Balls of 3.175 mm leave a ball screw's groove, cross the outside of the nut and re-enter 2.5 turns away. This part guides them, in either direction. The origin is on the screw's axis under the part's middle; X is the axis, Z points up.

- Nut: a flat at Z 21.5. Vertical seats of 5.1 mm at (6.32, 15.9) and (−6.32, −15.9), with shoulders at Z 8.8 and 3.6 mm ball ways below.
- Beds in the nut fall at 47°, in planes square to X, from Y ±6.8 to the seats.
- Shaft groove: about 1.6 mm deep below the 32.5 mm ball circle, root radius 14.63 mm. It passes the first seat at X 6.56, Z 5.5.
- A clamp bears on top at Z 26.5.
- Balls strike the pick-up point with about 6 N.
- It must come out upwards for service. Grease; 4,000 a year.

Balls catch on any step, so the path is one piece of 304 tube, bent and then milled at both ends. It is 5 mm outside, to enter the 5.1 mm seats, and its 3.6 mm bore continues the ball ways.

The middle lies on the flat and runs 43° from Y. From there the tube slopes down the beds to two vertical legs. Parallel legs let it lift straight out. All four bends are R6.

Below Z 8.9 the outer side of each leg is cut away, which leaves 0.1 mm over the seat's shoulder. What remains is a lip 1.4 mm wide, reaching down to Z 5.5 and centred on the groove at X 6.56. Its back tapers to a 0.2 mm edge to clear the groove's root.

The lip widens into the leg with 0.8 mm radii. The highest stress lies just inside them, 2.8 mm from the tip, where the lip is 1.45 mm wide: 6 N gives 6 × 2.8 / (1.45 × 0.7² / 6) = 142 MPa, against a yield of about 215.

Radii of 1.5 mm would bring that down to 112 MPa, but they foul the seat's shoulder: where they flare out, they reach up to 0.2 mm below its edges beside the nut's groove, and the tube stops short of the flat.

The part in CadQuery (millimetres):

```python
"""Return tube."""

from math import atan, pi, radians, tan
import cadquery as cq

LEAD = 5
BALL_CIRCLE = 32.5
LOOP_TURNS = 2.5
TUBE_FLAT = 21.5
TUBE_D, TUBE_BEND, SKEW, SLOPE = 5, 6, 43, 47
TUBE_WALL = 0.7
LEG_INSET = 0.35  # inside the tangent, so that the ball way fades into the nut's groove with no ledge
PICK_UP = 10  # degrees above the axis, where the balls leave the groove
SHOULDER_Z = 8.9
LIP_W, LIP_Z, LIP_LAND, LIP_TAPER, LIP_FILLET = 1.4, 5.5, 0.2, 20, 0.8  # a fillet of 1.5 fouls the seat's shoulder
PITCH_R = BALL_CIRCLE / 2
TUBE_BORE = TUBE_D - 2 * TUBE_WALL
TUBE_Z = TUBE_FLAT + TUBE_D / 2
LEG_X, LEG_Y = LEAD * (LOOP_TURNS + PICK_UP / 360) / 2, PITCH_R - LEG_INSET
TOP_Y = LEG_X / tan(radians(SKEW))
KNEE_Z = TUBE_Z - (LEG_Y - TOP_Y) * tan(radians(SLOPE))
LIP_X = LEAD * (LOOP_TURNS + atan(LIP_Z / (LEG_Y - TUBE_D / 2)) / pi) / 2  # the lip follows the groove


def tube_line(start=LIP_Z):
    """The tube's centre line: up a leg, up the slope, and on to the middle."""
    points = [(LEG_X, LEG_Y, start), (LEG_X, LEG_Y, KNEE_Z), (LEG_X, TOP_Y, TUBE_Z), (0, 0, TUBE_Z)]
    return cq.Wire.makePolygon(points).fillet(TUBE_BEND)


line, tip = tube_line(), TUBE_BORE / 2 + LIP_LAND
foot = (LEG_X, LEG_Y, LIP_Z)
tube = cq.Workplane("XY", origin=foot).circle(TUBE_D / 2).circle(TUBE_BORE / 2).sweep(line)

# The lip carries the bore's wall on into the shaft's groove; its back tapers to clear the root
back = cq.Workplane("XY", origin=(LEG_X, LEG_Y - TUBE_BORE / 2 + TUBE_WALL, 0)).box(
    2 * TUBE_D, TUBE_D, SHOULDER_Z, centered=(True, False, False)
)
sides = (
    cq.Workplane("XY", origin=(LIP_X, LEG_Y, SHOULDER_Z / 2))
    .rarray(LIP_W + TUBE_D, 1, 2, 1)
    .box(TUBE_D, 2 * TUBE_D, SHOULDER_Z)
    .edges("|Y")
    .fillet(LIP_FILLET)
)
taper = (
    cq.Workplane("YZ", origin=foot)
    .polyline([(tip, 0), (tip + TUBE_WALL, 0), (tip + TUBE_WALL, TUBE_WALL / tan(radians(LIP_TAPER)))])
    .close()
    .revolve(360, (0, 0, 0), (0, 1, 0))
)
tube = tube.cut(back).cut(sides).cut(taper)

# The other end is alike
result = tube.union(tube.rotate((0, 0, 0), (0, 0, 1), 180))
```
